Design the piece that seats a gantry's rail on top of a post. The post is 80 mm square, with four M8 threads in its end on a 40 mm square; the rail crosses its middle, is 80 mm wide with a flat base, and has a slot for M5 nuts along each flank, 20 mm above that base, with a mouth 6.2 mm high. Carriages pass over on both sides of the rail, and nothing may stand higher than 47 mm above the rail's base. Each head carries up to 600 N down and 470 N along the rail when the bridge brakes. The rail must drop in from above despite small errors in post spacing, and then sit without play. The robot stands indoors; 400 heads are needed a year.

The rail has to drop in freely and then be held hard, so the head is an open channel with one reference wall. It is milled from 6061-T6: 80 × 100 mm, 53 mm high, with a 15 mm floor.

The channel is 80.6 mm wide. Two M5 screws through the near wall pull the rail's slot nuts, and so the rail, against that wall. Two M6 set screws in the far wall take up the 0.6 mm. They press 13 mm above the rail's base, so their tips end below the slot's mouth, which starts at 16.9 mm. At some 5 kN a screw and a friction of 0.15, the two M5 screws hold 1,500 N along the rail against 470 N.

The walls rise 38 mm above the rail's base, 9 mm below the limit that the passing carriages set. Four M8 heads are sunk 9 mm into the floor, so the rail lies flat over them. A cross-shaped pocket between them leaves 4 mm of floor and saves weight.

The part in CadQuery (millimetres):

```python
"""Post head. Two screws draw the rail against the near wall; two set screws in the far wall take up the play.
z = 0 is the post's end; the rail's base lies at z = 15."""

import cadquery as cq

POST = 80
POST_SLOT = 20
HEAD_FLOOR, HEAD_WALL, HEAD_H, HEAD_SCREW = 15, 10, 53, 28
HEAD_PLAY, HEAD_SET, HEAD_POCKET = 0.6, 13, (72, 20)  # play and set screws at the far wall, pockets in the floor
WIDE_BASE = 80
SLOT_Z = 20
BAY_R = 6.5
POCKET_FLOOR = 4  # left under the pockets
CLEAR = {5: 5.5, 8: 9}
SUNK = {5: (9.5, 5.5), 8: (14.5, 9)}  # counterbores: diameter, depth


def slab(w, h, r, z0, z1):
    """A rectangle with round corners, from z0 to z1."""
    return cq.Workplane("XY", origin=(0, 0, z0)).rect(w, h).extrude(z1 - z0).edges("|Z").fillet(r)


HEAD_W = WIDE_BASE + 2 * HEAD_WALL
HEAD_CHANNEL = (-WIDE_BASE / 2, WIDE_BASE / 2 + HEAD_PLAY)
HEAD_SIDE_SCREWS = [(i * HEAD_SCREW, HEAD_FLOOR + SLOT_Z) for i in (1, -1)]
HEAD_SET_SCREWS = [(i * HEAD_SCREW, HEAD_FLOOR + HEAD_SET) for i in (1, -1)]

channel = (
    cq.Workplane("XY")
    .box(2 * POST, HEAD_CHANNEL[1] - HEAD_CHANNEL[0], HEAD_H - HEAD_FLOOR, centered=(True, False, False))
    .translate((0, HEAD_CHANNEL[0], HEAD_FLOOR))
)

head = slab(POST, HEAD_W, 2, 0, HEAD_H).faces(">Z").edges().chamfer(1)
head = (
    head.cut(channel)
    .faces(">Z")
    .edges("|X")
    .filter(lambda e: abs(e.Center().y) < HEAD_CHANNEL[1] + 1)
    .chamfer(1)
)

for length, width in (HEAD_POCKET, HEAD_POCKET[::-1]):
    head = head.cut(slab(length, width, BAY_R, POCKET_FLOOR, HEAD_FLOOR))

head = (
    head.copyWorkplane(cq.Workplane("XY", origin=(0, 0, HEAD_FLOOR)))
    .rarray(2 * POST_SLOT, 2 * POST_SLOT, 2, 2)
    .cboreHole(CLEAR[8], *SUNK[8], depth=HEAD_FLOOR)
    .copyWorkplane(cq.Workplane("XZ", origin=(0, -HEAD_W / 2, 0)))
    .pushPoints(HEAD_SIDE_SCREWS)
    .cboreHole(CLEAR[5], SUNK[5][0], 5, depth=HEAD_WALL)
)

set_screws = (
    cq.Workplane("XZ", origin=(0, HEAD_W / 2, 0))
    .pushPoints(HEAD_SET_SCREWS)
    .circle(6 / 2)
    .extrude(HEAD_WALL)
)

result = head.cut(set_screws)
```
